Body of a pod for 26 wafers of 300 mm; everything else hangs on it. Datum: middle of the whole pod's underside, 1 below this body's lowest edge, x right, y rearward, z up, in mm.
- Door 365 x 307, face at y -166, centre z 165.5; its seal needs a flat seat at y -138.5. Claws 4 wide at x ±129 reach 158.5 above and below that centre and bear on y -154.
- Two racks, up to 272 tall, y -70 to 146, fastened at (±90,146,166.5), resting near z 146.5.
- Hoist flange: (±38,±38,330), 170 N up.
- Handles at x ±186: y -108, z 49/97/145/193; y 48, z 53/97.
- Base, z 7.5: (±34,-100), (±34,-8), (±150,-15), (±110,95).
- Coupling grooves, z 7.5: (±119.9,-55.4), (±93.7,-93.2), (±23,110).
- Breathers on 19.5 spigots ending at z 12: (±157,-90), (±90,125).
Must drain charge; washed at 70 °C. 20,000 a year.

One injection moulding in conductive PC gives a closed room with no joints and a path for charge. The core has to leave through the door opening, so the sides, roof and floor close in toward the back by 0.6° or more. The body's walls are 3.5 mm.

The recess is 1.5 mm larger than the door all round. Eight ramps narrow this to about 0.7 mm at the door's back edge and centre it. Four pockets, 10 mm wide, take the claws.

Every neighbour screwed on from outside gets a 12 mm boss with a 4.1 mm pilot. The pilots from outside stop 2.2 mm short of the wafer room, so no screw opens it to wash water.

Ribs on the roof join the flange's bosses to the rest of the shell and spread the hoist's pull. Pairs of 3.3 mm ribs under the floor run through the coupling grooves' bosses, because the racks take their height from there. Inside, pointed rails lead the racks in, and one on each side carries its rack.

The part in FreeCAD (millimetres):

```python
"""Shell."""

import FreeCAD as App
import Part
from FreeCAD import Vector
from math import atan2, degrees, hypot, radians, sin, tan

DATUM = -1  # the feet of the load port's pins lie 1 below the pod's underside
PINS = [(-115, -80), (115, -80), (0, 120)]
FACE_Y, MID = -166, DATUM + 166.5
DOOR_W, DOOR_H, DOOR_R = 365, 307, 13
KEY_X = 129
SLOTS = 26
PITCH = 10
WAFER_1 = DATUM + 44
SHELF_T = 3
WALL, RIB, DRAFT, LONG_DRAFT, PLAY = 3, 2.2, 1, 0.6, 0.2
PILOT_D = 4.1
BOSS_D = 12
SINK_D = 11
FRAME_W, FRAME_H, FRAME_R, RIM = 390, 329, 24, 12
DOOR_GAP, SEAT_Y, BAND_Z, SEAM_Z = 1.5, -138.5, (53, 303), 155
RIM_WALL, MOUTH_LEAD = 3.5, 1  # a groove round its top, bottom and corners cores out the rim
RAMPS, RAMP_ANGLE = [(70, DOOR_H / 2 + DOOR_GAP + 1.1), (DOOR_W / 2 + DOOR_GAP + 1.1, 100)], 3.4
POCKET_W, POCKET_L = 10, 9  # latch pockets
BODY_Z = WAFER_1 - SHELF_T / 2 + (SLOTS - 1) * PITCH / 2
MOUTH_X, CREASE, BACK, BACK_R, EDGE_R = 178.5, (174, -83), (171, 167), 110, 11
SHELL_WALL, ROOF, CROWN_R = 3.5, 148.5, 1600
RIB_Z, RIB_FOOT, RIB_END, TRAY_X, TRAY_Z = 321, 299, (171, 301), 100, 326
CROSS_RIBS = [((0, -112), (150, -112)), ((0, -85), (175, -85)), ((56, -36), (175, -53)), ((56, -7), (175, -23)), ((TRAY_X, 22), (175, 11))]
TRAY_Y, MOUNT = (24, 105, 132), 56  # the rear deck is ribbed, not solid
HOLD_SCREWS = [(34, -100), (34, -8)]  # beside the hold-down pockets
SEAT_Z, BASE_SCREWS = 7.5, [(s * x, y) for s in (-1, 1) for x, y in (*HOLD_SCREWS, (150, -15), (110, 95))]
FLOOR_RIB_Z, COLLAR_Z = (3.5, 30), 9.5
PORTS = [(s * x, y) for x, y in ((157, -90), (90, 125)) for s in (-1, 1)]
SPIGOT_D = 19.5
SPIGOT_Z = 12
VENT_D = 15.5
GROOVE_IN = 10
EAR = 23
SLOT_X = 151.5
RACK_Y = (-70, 146)
RACK_T = 2.4
TAIL_X = 99
LUG_Z = 90
RAIL_T = 1.8
RAIL_Z = -20
RAIL_DRAFT = 0.52
RACK_SCREW_X = 90
RACK_SCREW_D = 5
RACK_THREAD_L = 12.5
FLANGE_Z = 344
FLANGE_LEG = 14
FLANGE_SCREW = 38
HANDLE_X = 186
HANDLE_SCREWS = [*((-108, 49 + 48 * k) for k in range(4)), (48, 53), (48, 97)]
X, Y, Z = Vector(1, 0, 0), Vector(0, 1, 0), Vector(0, 0, 1)


def place(x, y, z=0, axis=Z, angle=0):
    """A placement at a point, turned about an axis."""
    return App.Placement(Vector(x, y, z), App.Rotation(axis, angle))


def put(shape, where):
    """A copy of the shape, moved by a placement."""
    return shape.transformed(where.toMatrix())


DOOR = place(0, FACE_Y, MID, X, 90)
KEYS = [place(x, 0) for x in (-KEY_X, KEY_X)]
LATCHES = [key * place(0, 0, 0, Z, turn) for key in KEYS for turn in (0, 180)]
GROOVES = [place(x, y, 0, Z, degrees(atan2(y, x))) * place(-GROOVE_IN, 0) for x, y in PINS]
EARS = [tuple(groove.multVec(Vector(0, s * EAR, 0)))[:2] for groove in GROOVES for s in (-1, 1)]
FLANGE_SCREWS = [(s * FLANGE_SCREW, t * FLANGE_SCREW) for s in (-1, 1) for t in (-1, 1)]
DOWN, REARWARD = place(0, 0, 0, X, 180), place(0, 0, 0, X, -90)


def slope(angle):
    return tan(radians(angle))


def outline(points, radii):
    """A closed wire round the points, each corner with its own radius."""
    corners = []
    for k, (point, radius) in enumerate(zip(points, radii)):
        back = (points[k - 1] - point).normalize()
        ahead = (points[(k + 1) % len(points)] - point).normalize()
        half = back.getAngle(ahead) / 2
        trim = radius / tan(half)
        middle = point + (back + ahead).normalize() * (radius / sin(half) - radius)
        corners.append((point + back * trim, middle, point + ahead * trim))
    edges = []
    for k, (start, middle, end) in enumerate(corners):
        edges.append(Part.LineSegment(corners[k - 1][2], start).toShape())
        if radii[k]:
            edges.append(Part.Arc(start, middle, end).toShape())
    return Part.Wire(edges)


def rectangle(width, length, radius, z=0):
    """The wire of a centred rectangle with round corners."""
    x, y = width / 2, length / 2
    return outline([Vector(-x, -y, z), Vector(x, -y, z), Vector(x, y, z), Vector(-x, y, z)], [radius] * 4)


def post(d, height, taper=DRAFT):
    """A round boss or core pin, d across at its foot."""
    return Part.makeCone(d / 2, d / 2 - height * slope(taper), height)


def block(width, length, radius, height, taper=DRAFT):
    """A drafted block with round corners, width by length at its foot."""
    inset = height * slope(taper)
    if radius:
        foot = rectangle(width, length, radius)
        head = rectangle(width - 2 * inset, length - 2 * inset, radius - inset, height)
        return Part.makeLoft([foot, head], True, True)
    x, y = width / 2, length / 2
    wedge = Part.makeWedge(-x, 0, -y, inset - y, inset - x, x, height, y, y - inset, x - inset)
    return wedge.rotated(Vector(0, 0, 0), X, 90)


def rib(start, end, height, thick=RIB):
    """A drafted rib from start to end."""
    (x1, y1), (x2, y2) = start, end
    middle = place((x1 + x2) / 2, (y1 + y2) / 2, 0, Z, degrees(atan2(y2 - y1, x2 - x1)))
    return put(block(hypot(x2 - x1, y2 - y1) + thick, thick, 0, height), middle)


def door_outline(inset):
    return DOOR_W - 2 * inset, DOOR_H - 2 * inset, DOOR_R - inset


def side_x(y):
    """The inside of the shell's side wall."""
    x_end, y_end = BACK if y > CREASE[1] else (MOUTH_X, SEAT_Y)
    return CREASE[0] - SHELL_WALL + (x_end - CREASE[0]) * (y - CREASE[1]) / (y_end - CREASE[1])


def ceiling(x, y):
    """The inside of roof and floor, from the body's middle."""
    return ROOF - SHELL_WALL - x * x / (2 * CROWN_R) - (y - SEAT_Y) * slope(LONG_DRAFT)


def hull(inset):
    """The shell's body, or what lies inset within it."""
    front = SEAT_Y + (1 if inset == 0 else 0)
    side = [(MOUTH_X - inset, front), (CREASE[0] - inset, CREASE[1]), (BACK[0] - inset, BACK[1] - inset)]
    points = [Vector(x, y, -ROOF - 1) for x, y in side + [(-x, y) for x, y in side[::-1]]]
    plan = outline(points, [0, 40 + inset, BACK_R - inset, BACK_R - inset, 40 + inset, 0])
    body = Part.Face(plan).extrude(Vector(0, 0, 2 * (ROOF + 1)))
    sections = []
    for y in (FACE_Y, BACK[1] + 5):  # a crowned roof that falls toward the back
        x, lift = FRAME_W / 2, SHELL_WALL - inset
        z = ceiling(x, y) + lift
        crown, floor = Part.BSplineCurve(), Part.BSplineCurve()
        crown.interpolate([Vector(s * x, y, ceiling(s * x, y) + lift) for s in (-1, 0, 1)])
        floor.interpolate([Vector(s * x, y, -ceiling(s * x, y) - lift) for s in (1, 0, -1)])
        sections.append(Part.Wire([
            crown.toShape(),
            Part.LineSegment(Vector(x, y, z), Vector(x, y, -z)).toShape(),
            floor.toShape(),
            Part.LineSegment(Vector(-x, y, -z), Vector(-x, y, z)).toShape()]))
    body = body.common(Part.makeLoft(sections, True, True))
    edges = [e for e in body.Edges if abs(e.CenterOfMass.z) > ROOF / 2 and e.CenterOfMass.y > front + 1]
    return body.makeFillet(EDGE_R - inset, edges).translated(Vector(0, 0, BODY_Z))


def roof_ribs():
    """The ribs that spread the hoist's pull over the roof."""
    foot = place(0, 0, RIB_FOOT)
    cross = [put(rib(start, end, RIB_Z - RIB_FOOT + 1, WALL), foot) for start, end in CROSS_RIBS]
    profile = [(-5, RIB_FOOT), (RIB_END[0] - 2, RIB_FOOT), RIB_END, (RIB_END[0] - 11, RIB_Z), (-5, RIB_Z)]
    crown = outline([Vector(x, -BACK[1], z) for x, z in profile], [0, 0, 0, 18, 0])
    ribs = cross[0].multiFuse(cross[1:]).common(Part.Face(crown).extrude(Vector(0, 2 * BACK[1], 0)))
    front, rear, end = TRAY_Y
    tray = [rib(a, b, z - RIB_FOOT, WALL) for a, b, z in (
        ((TRAY_X, front), (TRAY_X, end), TRAY_Z), ((MOUNT, front), (TRAY_X, front), RIB_Z - 0.5), ((0, rear), (TRAY_X, rear), TRAY_Z - 3),
        ((0, (rear + end) / 2), (TRAY_X, (rear + end) / 2), TRAY_Z - 4), ((0, end - 1), (TRAY_X, end - 1), TRAY_Z - 5),
        ((MOUNT, -MOUNT), (MOUNT, MOUNT), TRAY_Z), ((0, -MOUNT), (MOUNT, -MOUNT), TRAY_Z), ((0, MOUNT), (MOUNT, MOUNT), TRAY_Z),
        ((MOUNT, MOUNT), (MOUNT, rear), RIB_Z), ((0, -112), (0, -MOUNT), RIB_Z - 0.5), ((TRAY_X - 8, end + 8), (TRAY_X - 8, end + 17), TRAY_Z - 7))]
    for y in (-FLANGE_SCREW, FLANGE_SCREW):  # stepped feet beside the flange's legs
        tray += [rib((MOUNT, y - 5), (MOUNT, y + 5), 32, WALL + 0.4), rib((FLANGE_SCREW + 5, y), (MOUNT - 1, y), 29, WALL)]
    ribs = ribs.multiFuse([put(shape, foot) for shape in tray]).removeSplitter()
    half = ribs.common(Part.makeBox(200, 400, 50, Vector(0, -200, RIB_FOOT - 1)))
    return half.fuse(half.mirror(Vector(0, 0, 0), X)).removeSplitter()


def floor_ribs():
    """A pair of ribs runs through the bosses of each coupling groove to the hold-downs, so that the floor is a stiff datum."""
    low, high = FLOOR_RIB_Z
    # Start, boss and end of the ribs on either side of a front groove
    inner, outer = [[tuple(GROOVES[1].multVec(Vector(along, s * EAR, 0)))[:2] for along in (start, 0, 72)] for s, start in ((-1, -86), (1, -118))]
    runs = [((EAR, SEAT_Y + WALL), (EAR, 154)), inner[::2], outer[:2], (outer[1], (160, outer[1][1])), (inner[1], (inner[1][0], SEAT_Y + WALL)),
            ((-EAR, inner[0][1]), inner[0]), ((-EAR, 26), (EAR, 26)), *[((EAR, y), (x, y)) for x, y in HOLD_SCREWS]]
    ribs = [put(rib(a, b, high - low, WALL + 0.3), place(0, 0, high, Y, 180)) for a, b in runs]
    half = ribs[0].multiFuse(ribs[1:]).removeSplitter()
    both = half.fuse(half.mirror(Vector(0, 0, 0), X)).removeSplitter()
    return both.cut([put(post(SINK_D + 8, COLLAR_Z + 0.5), place(x, y)) for x, y in EARS + BASE_SCREWS])


def rail():
    """A rib that guides a rack, with a pointed nose."""
    return block(RAIL_T, 10, 0, 200, -RAIL_DRAFT).fuse(put(block(RAIL_T, 10, 0, 2.4, 14), DOWN))


def wafer_room():
    """All that the core leaves hollow: the door's recess and the room behind it."""
    depth = SEAT_Y - FACE_Y
    mouth = DOOR * DOWN
    recess = [block(*door_outline(-DOOR_GAP), depth), block(*door_outline(-DOOR_GAP - MOUTH_LEAD), 2 * MOUTH_LEAD, 30)]
    room = hull(SHELL_WALL).multiFuse([put(shape, mouth) for shape in recess]).removeSplitter()
    solids, threads = [], []
    for (x, y), size in zip(RAMPS, ((10, 2), (2, 10))):
        solids += [put(block(*size, 0, depth - 2, -RAMP_ANGLE), mouth * place(s * x, t * y, 2)) for s in (-1, 1) for t in (-1, 1)]
    for s in (-1, 1):
        boss = place(s * RACK_SCREW_X, RACK_Y[1], BODY_Z) * REARWARD  # a blind M5 boss for each rack
        solids.append(put(post(2 * RACK_SCREW_D + 1, 17, -LONG_DRAFT), boss))
        threads.append(put(Part.makeCylinder(RACK_SCREW_D / 2, RACK_THREAD_L), boss))
        side = place(s * side_x(RACK_Y[0]), RACK_Y[0], BODY_Z + RAIL_Z) * REARWARD * place(0, 0, 0, Z, 90)  # carries a rack and sets its height
        solids.append(put(rail(), side))
        for t in (-1, 1):
            tail = place(s * TAIL_X, RACK_Y[1], BODY_Z + t * LUG_Z) * REARWARD  # open, flared forks for the racks' tails
            fork = put(block(8, WALL, 0, 22, -LONG_DRAFT), place(0, 0, -7))
            fork = fork.cut(put(block(RACK_T + PLAY, 2 * WALL, 0, 8, -10), DOWN))
            solids.append(put(fork, tail))
            x = SLOT_X - RAIL_T / 2 - 2 * PLAY
            # rails keep their feet by the wall
            solids.append(put(rail(), place(s * x, RACK_Y[0], BODY_Z + t * ceiling(x, RACK_Y[0])) * REARWARD))
    return room.cut(solids).multiFuse(threads)


def band_slits():
    """Slits core the frame's side bands from behind."""
    low, high = BAND_Z[0] - 1, BAND_Z[1] - WALL
    return [put(block(4.2, high - low, 0, SEAT_Y - FACE_Y + WALL + 1 - RIM_WALL, LONG_DRAFT),
                place(s * (DOOR_W / 2 + DOOR_GAP + WALL + 1.8), SEAT_Y + WALL + 1, (low + high) / 2, X, 90)) for s in (-1, 1)]


def make_shell():
    sleeve = door_outline(-DOOR_GAP - WALL)
    rim, flange = (FRAME_W, FRAME_H, FRAME_R), (FRAME_W - 2, FRAME_H, FRAME_R)
    # Door frame: rim, sleeve and the gasket's seat
    sections = [rectangle(*size, FACE_Y - y) for y, size in (
        (FACE_Y, rim), (FACE_Y + RIM_WALL, rim), (FACE_Y + RIM_WALL + 0.3, sleeve), (FACE_Y + RIM - RIM_WALL - 0.3, sleeve),
        (FACE_Y + RIM - RIM_WALL, rim), (FACE_Y + RIM - 0.5, rim), (FACE_Y + RIM, sleeve), (SEAT_Y - 0.5, sleeve),
        (SEAT_Y, flange), (SEAT_Y + WALL, flange), (SEAT_Y + WALL + 1, (330, 269, 5)))]
    frame = Part.makeLoft(sections, True, True)
    frame = frame.makeFillet(2.5, [e for e in frame.Edges if e.CenterOfMass.z > -0.1])
    shell = put(frame, DOOR)
    band_y, band_z, band_h = (FACE_Y + RIM + SEAT_Y) / 2, sum(BAND_Z) / 2, BAND_Z[1] - BAND_Z[0]
    bands = []
    for s in (-1, 1):
        bands.append(put(block(band_h, 19, 0, (flange[0] - DOOR_W) / 2), place(s * DOOR_W / 2, band_y, band_z, Y, s * 90)))
        bands.append(put(block(band_h, RIM - 5, 0, (FRAME_W - DOOR_W) / 2), place(s * DOOR_W / 2, FACE_Y + RIM / 2, band_z, Y, s * 90)))
        bands.append(Part.makeBox(2.6, 26, 1, Vector(s * (FRAME_W / 2 - 1) - 1.3, FACE_Y + 16 - 13, SEAM_Z - 0.5)))
    shell = shell.multiFuse(bands).removeSplitter()
    shell = shell.cut(band_slits())
    # Body, with blind bosses for flange, handles, base and grooves
    shell = shell.multiFuse([hull(0), roof_ribs(), floor_ribs()]).removeSplitter()
    roof_z = FLANGE_Z - FLANGE_LEG
    seats = [(place(x, y, roof_z) * DOWN, roof_z - BODY_Z - ceiling(x, y)) for x, y in FLANGE_SCREWS]  # each with its way to the inside
    seats += [(place(s * HANDLE_X, y, z, Y, -s * 90), HANDLE_X - side_x(y)) for s in (-1, 1) for y, z in HANDLE_SCREWS]
    seats += [(place(x, y, SEAT_Z), BODY_Z - ceiling(x, y) - SEAT_Z) for x, y in BASE_SCREWS + EARS]
    bosses = [put(post(BOSS_D, way - 1, -LONG_DRAFT), at) for at, way in seats]
    bosses += [put(post(SPIGOT_D, 18, -LONG_DRAFT), place(x, y, SPIGOT_Z)) for x, y in PORTS]
    shell = shell.multiFuse(bosses).removeSplitter()
    shell = shell.cut([put(post(PILOT_D, way - 2.2, LONG_DRAFT), at) for at, way in seats])
    shell = shell.cut(wafer_room())
    shell = shell.cut([put(post(VENT_D, 22, LONG_DRAFT), place(x, y, SPIGOT_Z)) for x, y in PORTS])
    pockets = [DOOR * at * place(0, DOOR_H / 2, -RIM - POCKET_L / 2) * REARWARD for at in LATCHES]
    shell = shell.cut([put(block(POCKET_W, POCKET_L, 0, 6, -LONG_DRAFT), at) for at in pockets])
    return shell.removeSplitter()


result = make_shell()
Part.show(result)
```
